At each end of a machine joint's hinge, a cap closes the barrel and carries one taper roller bearing 32004, whose outer ring is 42 mm across and 12 wide. Measured from the barrel's middle, its end face is at 36.5 mm with a shim of about 0.5 on it, the ring's back must lie at 38, and the turning trunnion's body ends at 22, while its 20 mm journal ends at 38. The barrel is 80 mm outside and 50 inside with four M4 threads on a 65 mm circle; the bearing takes 1.5 kN across the hinge, its preload is set and reset by the shim, chips fall on the joint, and 24 caps are needed a year.

I seat the outer ring in the cap and not in the barrel. Ring and cap then come off together, and the shim can be changed without loading a roller.

The cap is turned from C45 in one piece: a flange 80 mm across and 5 thick, and a spigot 14 mm long that fits the barrel's bore with 0.03 mm of play and carries the radial load. The ring's bore is 41.98 mm for a tight fit, which leaves a 4 mm wall. With the shim in place the spigot ends 23 mm from the barrel's middle, 1 mm clear of the trunnion.

Behind the ring, a recess 36 mm across and 2.5 deep clears the roller cage and the journal's end. It leaves 1.5 mm of solid cover against chips. Four countersunk M4 screws keep the outside flush.

The part in CadQuery (millimetres):

```python
"""Barrel cap. z = 0 is the flange's face on the shim, 37 from the barrel's middle; +z points outward."""

import cadquery as cq

CLEAR = {4: 4.5, 5: 5.5, 6: 6.6, 8: 9, 10: 11}  # clearance holes
SUNK_D = 9  # countersink for M4
LEAD_IN = 0.5
B32004 = (20, 42, 15)  # taper rollers, in preloaded pairs
CAGE_ROOM = 2.5
BORE_32004 = B32004[1] - 0.02  # N7 seats grip the outer rings
BARREL_D = 80
BARREL_L = 73
BARREL_BORE = 50
SHIM_T = 0.5  # under each cap; cut thinner or thicker to preload the hinge
CAP_SEAT = BARREL_L / 2 + SHIM_T
CAP_T = 5
CAP_SPIGOT = 14
CAP_PCD = 65
CAP_RELIEF = 36
TRUNNION_SPAN = 46

TRUNNION_END = TRUNNION_SPAN / 2 + B32004[2]
CAP_FLOOR = TRUNNION_END - CAP_SEAT

flange = (
    cq.Workplane("XY")
    .circle(BARREL_D / 2)
    .extrude(CAP_T)
    .faces(">Z").edges().chamfer(1)
    .faces("<Z").edges().chamfer(0.3)
)
spigot = cq.Workplane("XY").circle((BARREL_BORE - 0.03) / 2).extrude(-CAP_SPIGOT)

spigot_end = cq.Workplane("XY", origin=(0, 0, -CAP_SPIGOT))
seat = spigot_end.circle(BORE_32004 / 2).extrude(CAP_SPIGOT + CAP_FLOOR)
relief = (
    cq.Workplane("XY", origin=(0, 0, -CAP_SPIGOT))
    .circle(CAP_RELIEF / 2)
    .extrude(CAP_SPIGOT + CAP_FLOOR + CAGE_ROOM)
)

cap = (
    flange.union(spigot)
    .cut(seat)
    .cut(relief)
    .faces("<Z").edges().chamfer(LEAD_IN)
    .faces(">Z").workplane(origin=(0, 0, CAP_T))
    .polarArray(CAP_PCD / 2, 45, 360, 4)
    .cskHole(CLEAR[4], SUNK_D, 90)
)

result = cap
```
